Two identical magnetic halves close round the coils of a 15 W transformer that switches at up to 132 kHz. From the coil's axis: each half enters a bore at least 9.1 x 3.8 mm, and the coil former is 15.2 mm long over its flanges and 15.1 mm wide. The former's pin rails lie 3.4 mm below the axis, and the halves must pass above them. The coils also reach 4.9 mm above the axis and 5.8 mm below it, where nothing may press on them. The mains coil has 64 turns and peaks at 0.7 A; flux should stay under 0.3 T. The halves meet at the coil's middle and are glued there. Each transformer takes two, 200,000 a year.

Ferrite keeps the losses low at 132 kHz. The half is pressed along its legs, fired, and ground where it meets its twin.

It measures 20 x 10 x 6.6 mm. The centre leg is flat, 8.9 x 3.6 mm, so the coil can grow above and below it while the whole stays low. Each outer leg and the back are 2.3 x 6.6 mm, 15 mm², about half of the centre leg's 32 mm², because the flux splits there.

The window is 7.7 mm deep and 15.4 mm wide, which clears the former by 0.1 mm at the end and more than that at the sides. The centre leg is ground 0.15 mm short, so a pair has a gap of 0.3 mm. That gives 4π x 10⁻⁷ x 64 x 0.7 / 0.0003 = 0.19 T.

The part in OpenSCAD (millimetres):

```openscad
// Core half. The outer legs end on y = 0; the centre leg is ground back by half the gap.

$fn = 96;

EDGE_R = 0.5;
CORE_W = 20;
CORE_L = 10;
CORE_T = 6.6;
CORE_GAP = 0.3;
WINDOW_SPAN = 15.4;
WINDOW_DEEP = 7.7;
CENTRE_W = 8.9;
CENTRE_T = 3.6;
eps = 0.01;

// A rectangle between two pairs of coordinates.
module span(x0, x1, y0, y1) {
    translate([min(x0, x1), min(y0, y1)])
        square([abs(x1 - x0), abs(y1 - y0)]);
}

module rounded_rectangle(w, h, r) {
    offset(r = r)
        square([w - 2 * r, h - 2 * r], center = true);
}

module core() {
    linear_extrude(height = CORE_T, center = true)
        difference() {
            span(-CORE_W / 2, CORE_W / 2, 0, CORE_L);
            span(-WINDOW_SPAN / 2, WINDOW_SPAN / 2, -eps, WINDOW_DEEP);
        }
    translate([0, WINDOW_DEEP + eps, 0])
        rotate([90, 0, 0])
            linear_extrude(height = WINDOW_DEEP - CORE_GAP / 2 + eps)
                rounded_rectangle(CENTRE_W, CENTRE_T, EDGE_R);
}

core();
```
